In an outrunner motor for a quadcopter, this part joins the shaft, the magnet ring and the propeller. Heights are from the motor's mounting face, in mm.

- Shaft: a 6.53 seat pressed in from below, with an 8 collar whose top is at 28.5.
- Propeller: a flat hub, 20 across, clamped down at height 33. It must not slip at 1.2 N m.
- Steel ring: bore 45.10, outside 49.5, top at 26.2.
- Fourteen magnets of 21 degrees, inside the ring between radii 21.25 and 22.52, tops at 23.2. They must be evenly spaced.
- Standing parts to clear: stator, radius 21, up to 23.2; coils, radius 19.5, up to 26.
- 10,700 rpm, in dust. The coils need air from above.
- 8,000 a year. It is balanced with its ring.

Everything here turns at 10,700 rpm, so all diameters come from one chucking: turned from 7075 bar, then milled and anodised.

The spigot is 45.15 mm, which gives the ring 0.05 mm of press. Fourteen gaps of 21.2 degrees are milled into its lower 3 mm. The teeth left between them space the magnets and, once bonded, key them against torque. Their inner radius of 21.5 mm clears the stator by 0.5 mm.

The hub is 4.5 mm long, so the propeller's nut pinches it against the shaft's collar. Sixteen grooves, 0.3 mm deep, are cut into the seat. A plastic hub beds into them and is driven by shape as well as by friction.

Sixteen spokes, 1.3 mm wide and slanted by 25 degrees, leave the crown open for air. At a radius of 16.5 mm the torque loads each with under 5 N. The underside is vaulted to clear the coils.

The part in build123d (millimetres):

```python
"""Bell cap."""

from math import radians, tan
from build123d import *

CORNER = 1
BELL_D = 49.5
SEAT = 33
SEAT_D = 20
HOLLOW_CORNER = 2.6
STATOR_D = 42
STATOR_HIGH = 14
STATOR_Z = 9.2
POLES = 14
AIR_GAP = 0.25
MAGNET_THICK = 1.3
MAGNET_ARC = 21
RING_BORE = STATOR_D + 2 * (AIR_GAP + MAGNET_THICK)
RING_TO = 26.2
MAGNET_TOP, COMB, COMB_PLAY, COMB_GAP = STATOR_Z + STATOR_HIGH, 3, 0.2, (17.5, 27)  # the cap's teeth stand between the magnets; play in degrees
CAP_UNDER, CAP_HOLLOW, CAP_VAULT, CAP_LAND, CAP_RIM, CAP_CROWN = 28.5, (21.5, 25.8), 15, 1, (23.5, 28.4), 31.3
SPOKES, SPOKE, SPOKE_SLANT, CAP_WINDOW, WINDOW_CORNER = 16, 1.3, 25, (11.8, 21.2), 0.9
CAP_BORE = 6.5
RING_PRESS = 0.05
GROOVE_FROM, GROOVE_WIDE, GROOVE_DEEP = 6, 1.5, 0.3  # the seat is serrated, so that the hub beds in and is driven
LEAD_IN = 0.3


def across_x(half):
    return half + [(x, -y) for x, y in reversed(half)]


def outline(points, corner=CORNER):
    """A polygon with rounded corners."""
    turn = sum(a[0] * b[1] - b[0] * a[1] for a, b in zip(points, points[1:] + points[:1]))
    with BuildSketch(mode=Mode.PRIVATE) as shape:
        Polygon(*(points if turn > 0 else points[::-1]), align=None)
        if corner:
            fillet(shape.vertices(), corner)
    return shape.sketch


def turned(profile):
    """A half section of radii and heights, to be revolved about z."""
    return Plane.XZ * outline(profile, 0)


def spoked_windows(radii, count, width, corner, slant=0, start=0):
    """The openings of a ring between evenly spaced spokes."""
    with BuildSketch(mode=Mode.PRIVATE) as windows:
        Circle(radii[1])
        Circle(radii[0], mode=Mode.SUBTRACT)
        with PolarLocations(sum(radii) / 2, count, start):
            Rectangle(1.6 * (radii[1] - radii[0]), width, rotation=slant, mode=Mode.SUBTRACT)
        fillet(windows.vertices(), corner)
    return windows.sketch


def comb_gap():
    """The room for one magnet between two of the cap's teeth."""
    half = tan(radians(MAGNET_ARC + COMB_PLAY) / 2)
    return outline(across_x([(r, r * half) for r in COMB_GAP]), HOLLOW_CORNER)


def cap_windows():
    return spoked_windows(CAP_WINDOW, SPOKES, SPOKE, WINDOW_CORNER, SPOKE_SLANT)


spigot, low = (RING_BORE + RING_PRESS) / 2, MAGNET_TOP - COMB
with BuildPart() as cap:
    revolve(turned([(CAP_BORE / 2 + LEAD_IN, CAP_UNDER), (CAP_VAULT, CAP_UNDER), CAP_HOLLOW, (CAP_HOLLOW[0], low), (spigot - LEAD_IN, low), (spigot, low + LEAD_IN), (spigot, RING_TO),
                    (BELL_D / 2, RING_TO), (BELL_D / 2, RING_TO + CAP_LAND), CAP_RIM, (SEAT_D / 2 + 1.5, CAP_CROWN), (SEAT_D / 2, SEAT), (CAP_BORE / 2, SEAT),
                    (CAP_BORE / 2, CAP_UNDER + LEAD_IN)]).faces(), Axis.Z)
    extrude(cap_windows(), SEAT, dir=(0, 0, 1), mode=Mode.SUBTRACT)
    with BuildSketch(Plane.XY.offset(low)):
        with PolarLocations(0, POLES):
            add(comb_gap())
    extrude(amount=COMB, mode=Mode.SUBTRACT)
    with BuildSketch(Plane.XY.offset(SEAT)):
        with PolarLocations(SEAT_D / 2, SPOKES):
            SlotCenterToCenter(SEAT_D - 2 * GROOVE_FROM, GROOVE_WIDE)
    extrude(amount=-GROOVE_DEEP, mode=Mode.SUBTRACT)

result = cap.part
```
